This is a servo's body: it holds the motor, gear axes and boards. Origin: centre of its lower edge, x towards the motor, mm.

- Output bearing 16×5: x −17.85, underside 31.8; a Ø7.6 magnet holder hangs 3.5 below.
- Centre pin's bush 9.03×4.3: x 0, foot 32.8; wheel Ø25.6 at 37.1–39.1.
- Rear pin Ø3: x 15.7, foot 40.5, thrust face 44.3, inside a rotating bell Ø13.4; the bell's Ø25.5 teeth start at 39.5.
- Motor 26×28: x 14.6, face 32, boss 6×2, M2.5 threads at y ±8.5, pinion Ø5.05 to 39.4.
- Control board: top 2, M2 at (1.5, ±9.4). Sensor board: top 25.5, M2 at (−23.55, 8.5), (−12.15, −8.5).
- Covers 66×30: upper rebate 63.66×27.66, seat 41; lower rim 63.6×27.6, seat 2, peg Ø2.4 at (29.8, 6.5); 0.7 seals.
- M3 screws: (±29.6, ±11.5).
- Lead grommet: 5×8 opening, output end.

Worst loads: bearing 590 N, bush 2.5 N m, motor heat 35 W when lifting and up to 96 W in a short stall. Yearly: 1,500.

The body must hold four axes in line and lose the motor's heat, so I mill it from 6061-T6 in one piece with its deck, and anodise it. At 1,500 a year that needs no casting tool, and the seats need machining anyway.

The motor slides up into a 26.2 mm seat, leaving 0.1 mm all round for heat-sink paste. A 6.02 mm pilot centres its boss and so sets the first mesh. Six outside grooves, 1 mm deep, add about 30 % to the side area; 0.9 mm of wall remains behind them at the motor.

An 11 mm boss, cut back beside the first wheel, carries the rear pin and clears the bell by 1.2 mm. The bearing and bush seats end on flat floors, which set the heights on those axes.

The upper rim, 63.6 × 27.6 mm, pilots the top cover with 0.06 mm of play. The electronics bay is 25.5 mm deep, so its corners have a 6 mm radius for a stiff cutter.

The model, in CadQuery:

```python
"""Middle case."""

import cadquery as cq

LENGTH, WIDTH, CORNER_R = 66, 30, 1
RIM_L, RIM_W, RIM_R, RIM_H = 63.6, 27.6, 2, 2
FOOT_PLAY = 0.1
SEAM = 0.1  # the rims seat at the screws, and the skirts stay this far apart
LEAD_IN = 0.3
SEAL_GLAND = 1
SCREW_X, SCREW_Y, SCREW_HOLE = 29.6, 11.5, 3.2
SCREWS = [(i * SCREW_X, j * SCREW_Y) for i in (-1, 1) for j in (-1, 1)]
OUTPUT_X, CENTRE_X, REAR_X = -17.85, 0, 15.7
MOTOR_X = 14.6
PEG_AT = (29.8, 6.5)
MIDDLE_H = 39
DECK = MIDDLE_H + RIM_H
GROOVES, GROOVE_PITCH, GROOVE_W, GROOVE_DEPTH, GROOVE_FIRST = 6, 4, 2.2, 1, 11.8
OPENING_W, OPENING_H = 5, 8
BAY_FRONT, BAY_REAR, BAY_W, BAY_R, BAY_H = -28, -1.5, 25, 6, 25.5  # room for plugs, capacitor and sensor
CHANNEL_W, CHANNEL_H = 13, 12  # for the motor's wires
PEG_HOLE_H = 2.5
MOTOR_SEAT_D, MOTOR_SEAT_H = 26.2, 32
PILOT_D, PILOT_H = 6.02, 2.3  # centres the motor by its boss, and so sets the first mesh
PINION_ROOM_D, PINION_ROOM_H = 5.8, 39.8  # breaks into the first wheel's well
RECESS_R, RECESS_FLOOR, WELL_FLOOR = 13.1, 39.1, 36.8
BOSS_D, BOSS_TOP, REAR_PIN_FLOOR = 11, 44.3, 40.5  # holds the rear pin above the motor pinion
LOWER_SEAT_D, LOWER_SEAT_FLOOR, SENSOR_ROOM_D = 15.99, 31.8, 14  # the bearing is pressed in
DECK_BUSH_FLOOR = 32.8  # bush and centre pin both stop on it
MOTOR_SCREW_Y, MOTOR_SCREW_HOLE, MOTOR_SCREW_BORE, MOTOR_SCREW_SEAT = 8.5, 2.7, 5, 35
BOARD_SCREW_D = 2
BOARD_THREAD = 5.5
BOARD_DRILL_D = 1.6
BOARD_DRILL_H = 7
TAP_RELIEF_D = 2.5
BOARD_SCREWS = [(1.5, -9.4), (1.5, 9.4)]
SENSOR_SCREWS = [(-5.7, 8.5), (5.7, -8.5)]  # from the output axis
PIN_D = 3
PIN_SEAT = 2.99
DECK_BUSH_D = 9
REAM_STOCK = 0.3


def level(z, x=0):
    return cq.Workplane("XY", origin=(x, 0, z))


def rounded(length, width, r):
    return cq.Sketch().rect(length, width).vertices().fillet(r)


def rim_outline(grown=0):
    return rounded(RIM_L + 2 * grown, RIM_W + 2 * grown, RIM_R + grown)


def rebate_mouth(part):
    return part.faces("<Z").val().innerWires()[0].Edges()


def mouth(part, x, y, z, d):
    """The round edge of a bore's mouth."""
    rounds = part.edges("%CIRCLE")
    return rounds.filter(
        lambda e: abs(2 * e.radius() - d) < 1e-4 and (e.arcCenter() - cq.Vector(x, y, z)).Length < 1e-4
    ).vals()


rim = level(0).placeSketch(rim_outline()).extrude(DECK).faces(">Z").edges().chamfer(LEAD_IN)
case = level(0).placeSketch(rounded(LENGTH, WIDTH, CORNER_R)).extrude(MIDDLE_H).union(rim)

# Cooling grooves
groove_core = rounded(LENGTH - 2 * GROOVE_DEPTH, WIDTH - 2 * GROOVE_DEPTH, CORNER_R)
groove = (
    level(0)
    .rect(LENGTH + 2, WIDTH + 2)
    .extrude(GROOVE_W)
    .cut(level(0).placeSketch(groove_core).extrude(GROOVE_W))
)
for k in range(GROOVES):
    case = case.cut(groove.translate((0, 0, GROOVE_FIRST + k * GROOVE_PITCH)))

# Deck: recesses for the wheels, the rear pin's boss and the first wheel's well
case = (
    case.cut(level(RECESS_FLOOR).pushPoints([(OUTPUT_X, 0), (REAR_X, 0)]).circle(RECESS_R).extrude(RIM_H))
    .union(level(RECESS_FLOOR, REAR_X).circle(BOSS_D / 2).extrude(BOSS_TOP - RECESS_FLOOR))
    .cut(level(WELL_FLOOR, CENTRE_X).circle(RECESS_R).extrude(BOSS_TOP - WELL_FLOOR))
)

# Seats for the lower bearing, the centre bush and the rear pin
for x, d, floor in (
    (OUTPUT_X, LOWER_SEAT_D, LOWER_SEAT_FLOOR),
    (OUTPUT_X, SENSOR_ROOM_D, BAY_H),
    (CENTRE_X, DECK_BUSH_D, DECK_BUSH_FLOOR),
    (REAR_X, PIN_SEAT, REAR_PIN_FLOOR),
    (REAR_X, PIN_D - REAM_STOCK, PINION_ROOM_H),
):
    case = case.cut(level(floor, x).circle(d / 2).extrude(BOSS_TOP - floor))
case = case.newObject(
    mouth(case, CENTRE_X, 0, WELL_FLOOR, DECK_BUSH_D) + mouth(case, REAR_X, 0, BOSS_TOP, PIN_SEAT)
).chamfer(LEAD_IN)
case = case.cut(
    cq.Workplane(
        obj=cq.Solid.makeCone(
            LOWER_SEAT_D / 2,
            LOWER_SEAT_D / 2 + LEAD_IN,
            LEAD_IN,
            pnt=cq.Vector(OUTPUT_X, 0, RECESS_FLOOR - LEAD_IN),
        )
    )
)

# From below: rebate for the bottom cover and its seal, electronics bay, motor seat, wire channel, lead's opening
case = case.cut(level(0).placeSketch(rim_outline(FOOT_PLAY / 2)).extrude(RIM_H))
case = case.newObject(rebate_mouth(case)).chamfer(SEAL_GLAND - SEAM - FOOT_PLAY / 2)
case = case.cut(
    level(0, (BAY_FRONT + BAY_REAR) / 2)
    .placeSketch(rounded(BAY_REAR - BAY_FRONT, BAY_W, BAY_R))
    .extrude(BAY_H)
)
for d, height in (
    (MOTOR_SEAT_D, MOTOR_SEAT_H),
    (PINION_ROOM_D, PINION_ROOM_H),
    (PILOT_D, MOTOR_SEAT_H + PILOT_H),
):
    case = case.cut(level(0, MOTOR_X).circle(d / 2).extrude(height))
case = case.newObject(
    mouth(case, MOTOR_X, 0, RIM_H, MOTOR_SEAT_D) + mouth(case, MOTOR_X, 0, MOTOR_SEAT_H, PILOT_D)
).chamfer(LEAD_IN)
case = case.cut(level(0).rect(2 * MOTOR_X, CHANNEL_W).extrude(CHANNEL_H))
case = case.cut(level(0, BAY_FRONT).rect(2 * BAY_R, OPENING_W).extrude(OPENING_H))

# Holes: the bottom cover's peg, case screws, motor screws, M2 threads for both boards
case = (
    case.cut(level(RIM_H).pushPoints([PEG_AT]).circle(SCREW_HOLE / 2).extrude(PEG_HOLE_H))
    .cut(level(0).pushPoints(SCREWS).circle(SCREW_HOLE / 2).extrude(DECK))
    .copyWorkplane(level(DECK, MOTOR_X))
    .pushPoints([(0, -MOTOR_SCREW_Y), (0, MOTOR_SCREW_Y)])
    .cboreHole(MOTOR_SCREW_HOLE, MOTOR_SCREW_BORE, DECK - MOTOR_SCREW_SEAT, DECK - MOTOR_SEAT_H)
    .cut(level(RIM_H).pushPoints(BOARD_SCREWS).circle(BOARD_SCREW_D / 2).extrude(BOARD_THREAD))
    .cut(level(RIM_H).pushPoints(BOARD_SCREWS).circle(BOARD_DRILL_D / 2).extrude(BOARD_DRILL_H))
    .copyWorkplane(level(DECK, OUTPUT_X))
    .pushPoints(SENSOR_SCREWS)
    .cboreHole(BOARD_SCREW_D, TAP_RELIEF_D, DECK - BAY_H - BOARD_THREAD, DECK - BAY_H)
)

result = case
```
